Two of these cross members, four a year, carry a 285 kg test aircraft on its castors; each fits between two rails whose inner faces lie 260 mm either side of its middle, held at each end by an M8 screw on its axis, reaching 18 mm in, and two 6 mm pins reaching 20 mm in, one 15 mm up and 15 mm forward of the axis, the other diagonally opposite. Castors with a 64 mm plate, an M10 × 55 stem and 45 mm of trail bear on the underside, 20 mm below the axis, at ±200 mm, each with up to 1,400 N on uneven ground, and M8 tie-down eyes at ±80 mm pull down with 755 N. The rear member also takes M6 clamp screws in its aft face at about ±121 and ±159 mm, each pulling 1.7 kN in a hard stop.

A length of 40 × 40 slotted profile in 6063-T6 answers most of this as bought. Its core takes an M8 thread, its corner chambers take the 6 mm pins, and its slots take M6 nuts wherever the clamp screws fall. I saw it to 520 mm and drill it in a jig.

The ends are tapped 24 mm deep, which leaves room beyond the 18 mm of screw. One central screw can't stop the member from turning. A castor with 1,400 N at 45 mm of trail twists it with 63 N m, and the nearer end takes about 56 N m. The pins stand 42 mm apart across the diagonal, so each carries 1.3 kN.

The holes are 10.5 mm for the castor stems and 9 mm for the eye bolts, straight through from top to bottom. The stem holes are wider than the slot and cut into its lips, but the castor's 64 mm plate bears on the faces either side. At 40 mm high, the member leaves 15 mm of stem for washer and nut.

The model, in build123d:

```python
"""Castor member."""

import math
from build123d import *

DUCT_X, DUCT_Y, MID = 770, 750, 405  # MID: height of the arms and of the split between the duct tiers
SWEEP = 42  # of the front arms
SIDES = (-1, 1)
ARM_W = 80
ARM_BOLT_Y = 24
BAR, SLOT_W, SLOT_LIP, SLOT_ROOM, SLOT_DEPTH, CORE_D, END_THREAD = 40, 8.2, 4.3, 20, 12.25, 6.8, 24  # takes the usual slot 8 nuts
LIP_W, PROFILE_WALL, PROFILE_WEB, BAR_CORNER = 14, 1.9, 2.4, 1.5
HALF_W, LOW_Z = 300, 180
RAIL_Y, CROSS_L, POST_L = HALF_W - BAR / 2, 2 * (HALF_W - BAR), MID - LOW_Z - BAR
LOW_RAIL_X, TOP_RAIL_X = (-308, 750), (-DUCT_X + ARM_W / 2, 260)
POST_X = (-215, 120, 480)
CASTOR_X, CASTOR_Y = (-255, 525), 200
BEARER_X, TOP_CROSS_X = (-150, 55), (-255, -100)
ROOT_BAR_X = 170
SPLICE_BOLT_X = 235
BEARER_BOLT_Y = 130
PIN_D = 6
PIN_OFFSET = 15
GUSSET_RAIL_X = (-690, -635)
STAY_ENDS = ((-288, LOW_Z), (-560, MID))
STAY_PIN_D = 12
LAP_EYE_X = -10
TETHER_Y = 80  # the eyes hang under the castor members, where a line to the floor clears wheels and leads
CLEAR = {3: 3.4, 4: 4.5, 5: 5.5, 6: 6.6, 8: 9, 10: 10.5}


def polar(r, angle):
    return r * math.cos(math.radians(angle)), r * math.sin(math.radians(angle))


def rod(d, start, way, length):
    return Solid.make_cylinder(d / 2, length, Plane(start, z_dir=way))


def outline(points, radius=0, plane=Plane.XY):
    """A polygon on a plane, with rounded corners."""
    face = Face(Wire.make_polygon([(u, v, 0) for u, v in points]))
    if face.normal_at().Z < 0:
        face = Face(Wire.make_polygon([(u, v, 0) for u, v in reversed(points)]))
    return plane * (face.fillet_2d(radius, face.vertices()) if radius else face)


def drill(points, d, plane=Plane.XY):
    """Through holes square to a plane, in the piece that is being built."""
    add([rod(d, plane.from_local_coords((u, v, -1000)), plane.z_dir, 2000) for u, v in points], mode=Mode.SUBTRACT)


DUCTS = [Pos(DUCT_X, DUCT_Y, MID) * Rot(Z=90 - SWEEP), Pos(DUCT_X, -DUCT_Y, MID) * Rot(Z=SWEEP - 90), Pos(-DUCT_X, -DUCT_Y, MID) * Rot(Z=-90),
         Pos(-DUCT_X, DUCT_Y, MID) * Rot(Z=90)]
ARM_COS, ARM_SIN = polar(1, 90 - SWEEP)
SPLICE_HOLES = [((RAIL_Y - DUCT_Y - y * ARM_COS) / ARM_SIN, y) for y in (-ARM_BOLT_Y, ARM_BOLT_Y)]  # in the left arm, under the splice bar
ROOT_HOLES = [((ROOT_BAR_X - DUCT_X + y * ARM_SIN) / ARM_COS, y) for y in (-ARM_BOLT_Y, ARM_BOLT_Y)]  # and over the root bar


def at(frame, x, y, z=0):
    return tuple((frame * Pos(x, y, z)).position)


SPLICE_BOLTS, ROOT_BOLTS = ([at(DUCTS[0], x, y)[:2] for x, y in holes] for holes in (SPLICE_HOLES, ROOT_HOLES))


def quarters(points):
    return [(y * c - z * s, y * s + z * c) for c, s in ((1, 0), (0, 1), (-1, 0), (0, -1)) for y, z in points]


WEB_STEP = PROFILE_WEB / math.sqrt(2)
SLOT_SIDE = [(BAR / 2, SLOT_W / 2), (BAR / 2 - SLOT_LIP, SLOT_W / 2), (BAR / 2 - SLOT_LIP, LIP_W / 2), (BAR / 2 - PROFILE_WALL, LIP_W / 2),
             (BAR / 2 - PROFILE_WALL, SLOT_ROOM / 2), (SLOT_ROOM / 2 + WEB_STEP, SLOT_ROOM / 2), (BAR / 2 - SLOT_DEPTH, BAR / 2 - SLOT_DEPTH - WEB_STEP)]
PROFILE = quarters([(y, -z) for y, z in SLOT_SIDE] + SLOT_SIDE[::-1] + [(BAR / 2, BAR / 2 - BAR_CORNER), (BAR / 2 - BAR_CORNER, BAR / 2)])
CHAMBER = (PIN_OFFSET - PIN_D / 2 - 0.1, PIN_OFFSET + PIN_D / 2 + 0.1)
PROFILE_VOIDS = [[(i * y, j * z) for a, b in [CHAMBER] for y, z in ((a, a), (b, a), (b, b - 1), (b - 1, b), (a, b))] for i in SIDES for j in SIDES]
PINS = [(x + way * PIN_OFFSET, way * PIN_OFFSET) for x in CASTOR_X for way in SIDES]  # they keep the castor members from twisting
MEMBERS = {  # from, to, tapped ends, cross holes (place, height, diameter), upright holes (place, diameter)
    "low rail": (*LOW_RAIL_X, (), [*((x, 0, CLEAR[8]) for x in CASTOR_X + BEARER_X), (STAY_ENDS[0][0], 0, STAY_PIN_D), *((x, z, PIN_D) for x, z in PINS)],
                 [(x, CLEAR[8]) for x in POST_X]),
    "top rail": (*TOP_RAIL_X, (0,), [*((x, 0, CLEAR[8]) for x in TOP_CROSS_X), (STAY_ENDS[1][0], 0, STAY_PIN_D)],
                 [(x, CLEAR[8]) for x in (*GUSSET_RAIL_X, *POST_X[:2], LAP_EYE_X, ROOT_BAR_X, SPLICE_BOLT_X)]),
    "post": (0, POST_L, (0, 1), [], []),
    "cross member": (-CROSS_L / 2, CROSS_L / 2, (0, 1), [], []),
    "castor member": (-CROSS_L / 2, CROSS_L / 2, (0, 1), [], [(way * y, CLEAR[d]) for way in SIDES for y, d in ((CASTOR_Y, 10), (TETHER_Y, 8))]),
    "front bearer": (-HALF_W, HALF_W, (), [], [(way * y, CLEAR[8]) for way in SIDES for y in (BEARER_BOLT_Y, RAIL_Y)]),
    "root bar": (-HALF_W, HALF_W, (), [], [(way * y, CLEAR[8]) for way in SIDES for _, y in (*ROOT_BOLTS, (0, RAIL_Y))]),
}
name = "castor member"

*ends, tapped, across, upright = MEMBERS[name]
with BuildPart() as bar:
    with BuildSketch(Plane.YZ.offset(ends[0])):
        add(outline(PROFILE))
        add([outline(void) for void in PROFILE_VOIDS], mode=Mode.SUBTRACT)
        Circle(CORE_D / 2, mode=Mode.SUBTRACT)
    extrude(amount=ends[1] - ends[0])
    for end in tapped:
        add(rod(8, (ends[end], 0, 0), (1 - 2 * end, 0, 0), END_THREAD), mode=Mode.SUBTRACT)
    for x, z, d in across:
        drill([(x, z)], d, Plane.XZ)
    for x, d in upright:
        drill([(x, 0)], d)

result = bar.part
```
